Please design the cross bar at the front and rear of a cart's base frame. Positions are from the bar's middle. Four posts, 45 mm square, stand on top at ±115 and ±467.5 mm. Two side bars of the same section butt against its inner face at ±390 mm. Posts and side bars each have an M12 thread, 30 mm deep, in the end that meets this bar, on their own axis.

Below, carriage plates with 9 mm holes at ±352 and ±428 mm bolt to its centreline. Sensors and cable clamps are added later at places not yet fixed. The posts press down with up to 850 N in all, at worst on the inner pair, and a drive pulls the middle of the front bar horizontally with up to 1.1 kN. The frame must be tightened after it is squared. Twelve a year.

A slotted 45 x 45 mm profile matches the posts and takes later fittings anywhere. It is bought anodised and sawn to 980 mm, flush with the outer posts.

Each joint is a central bolt. Its head lies in this bar's slot, and its thread enters the post or side bar. The head is then hidden, so a hole straight through the bar lets a key reach it. An 8 mm hexagon key is 9.2 mm over its corners, so the holes are 9.5 mm. Four run vertically at the posts and two horizontally at ±390 mm. The frame can be put together loose, squared and then tightened.

The horizontal pull governs. Between side bars 780 mm apart the moment is 1,100 x 780 / 4 = 215 N m. The section modulus is about 6,100 mm³, which gives 35 MPa. The load on the inner posts adds 19 MPa. The key holes pass mainly through the slots and the core, so they cost little strength. They are drilled in a jig.

CAD program (CadQuery, mm):

```python
"""Cart bar. A key reaches the frame's bolts through the cross holes.
Origin: the centre of one end, 490 from the bar's middle; z runs along the bar, y points up and x towards the side bars."""

import cadquery as cq

BAR, BAR_R, BAR_WALL, BAR_CORE = 45, 3, 1.8, 10.2
SLOT, LIP, CHAMBER, GROOVE = 10, 4.5, 20, 13.5
GAUGE = 780
CART_W = 980
FRAME_KEY_HOLE = 9.5
POST_XS = [-(CART_W - BAR) / 2, -115, 115, (CART_W - BAR) / 2]
BOTH = (-1, 1)


def mirrored(half):
    return half + [(-x, y) for x, y in half[::-1]]


def profile_bar(length, size=BAR, core=BAR_CORE, groove=GROOVE):
    """Slotted extrusion."""
    h, c = size / 2, CHAMBER / 2
    floor, knee, void = h - groove, c + 1.5, h - BAR_WALL - c - BAR_WALL
    pitch = size - 2 * BAR_WALL - void
    tee = (
        cq.Workplane("XY")
        .polyline(mirrored([(floor - 1.5, floor), (c, knee), (c, h - LIP), (SLOT / 2, h - LIP), (SLOT / 2, h)]))
        .close()
        .extrude(length)
    )
    voids = (
        cq.Workplane("XY")
        .rarray(pitch, pitch, 2, 2)
        .rect(void, void)
        .extrude(length)
        .edges("|Z")
        .fillet(1.5)
    )
    body = cq.Workplane("XY").rect(size, size).extrude(length).edges("|Z").fillet(BAR_R)
    for a in (0, 90, 180, 270):
        body = body.cut(tee.rotate((0, 0, 0), (0, 0, 1), a))
    return body.cut(cq.Workplane("XY").circle(core / 2).extrude(length)).cut(voids)


def holes(plane, zs):
    """Round holes right across the bar, along the plane's normal."""
    return (
        cq.Workplane(plane)
        .pushPoints([(0, z) for z in zs])
        .circle(FRAME_KEY_HOLE / 2)
        .extrude(BAR / 2, both=True)
    )


result = (
    profile_bar(CART_W)
    .cut(holes("XZ", [CART_W / 2 + x for x in POST_XS]))
    .cut(holes("YZ", [(CART_W + s * GAUGE) / 2 for s in BOTH]))
)
```
